When a stretcher's side guard is up, a hook holds it there, and the hook swings on this pin. The pin spans two 4 mm steel plates whose outer faces are 95 mm apart; the hook, 6 mm thick, sits midway, and all the holes are 10.2 mm. A 500 N push on the guard loads the hook with 1,530 N. Other links pass outside the plates, so nothing may stand more than 12 mm beyond either. The pin goes in from one side and must come out for service. Two per stretcher, 4,000 a year, in a place that is wiped wet.

The load sits in the middle of a long span, so bending decides the material. Between the plates' centres, 1,530 N × 91 / 4 = 35 N·m. On a 9.96 mm round that is about 360 MPa, more than mild or ordinary structural steel can bear. I use bolt steel 23MnB4, hardened and tempered to 30 HRC, which leaves a good margin.

One end has a flat head, 14 mm across and 2.5 mm thick. The other has an 8 mm groove for an E-clip, set to leave 0.5 mm of end play over the 95 mm. The tail ends 4 mm outside the plate, well within the room.

At this number the pin is cold-headed and its groove rolled, so little steel is wasted. Zinc plating protects it, and the 9.96 mm diameter leaves room for the coating in the holes.

The part in FreeCAD (millimetres):

```python
"""Latch pin."""

import FreeCAD as App
import Part
from FreeCAD import Vector

END_PLAY = 0.5
CLIP = {6: (4, 9, 0.7), 8: (7, 14, 0.9), 10: (8, 16, 1), 12: (10, 20, 1.2)}  # DIN 6799 by pin size: groove, outside, thickness
ARM_WIDE = 95
PIN_SIZES = {"Latch pin": (10, ARM_WIDE)}


def turned(*profile):
    """A round piece about z through (radius, z)."""
    points = [Vector(r, 0, z) for r, z in profile]
    face = Part.Face(Part.makePolygon(points + points[:1]))
    return face.revolve(Vector(0, 0, 0), Vector(0, 0, 1), 360)


def pin(d, stack, under=0.04):
    """Headed pin with a groove for an E-clip; the head stands on z = 0."""
    (groove, _, clip), grip = CLIP[d], stack + END_PLAY
    r, end = (d - under) / 2, -grip - clip - 2.5
    return turned(
        (0, 2.5), (d / 2 + 1.5, 2.5), (d / 2 + 2, 2), (d / 2 + 2, 0),
        (r, 0), (r, -grip), (groove / 2, -grip), (groove / 2, -grip - clip - 0.1),
        (r, -grip - clip - 0.1), (r, end + 0.4), (r - 0.4, end), (0, end),
    )


result = pin(*PIN_SIZES["Latch pin"])
Part.show(result)
```
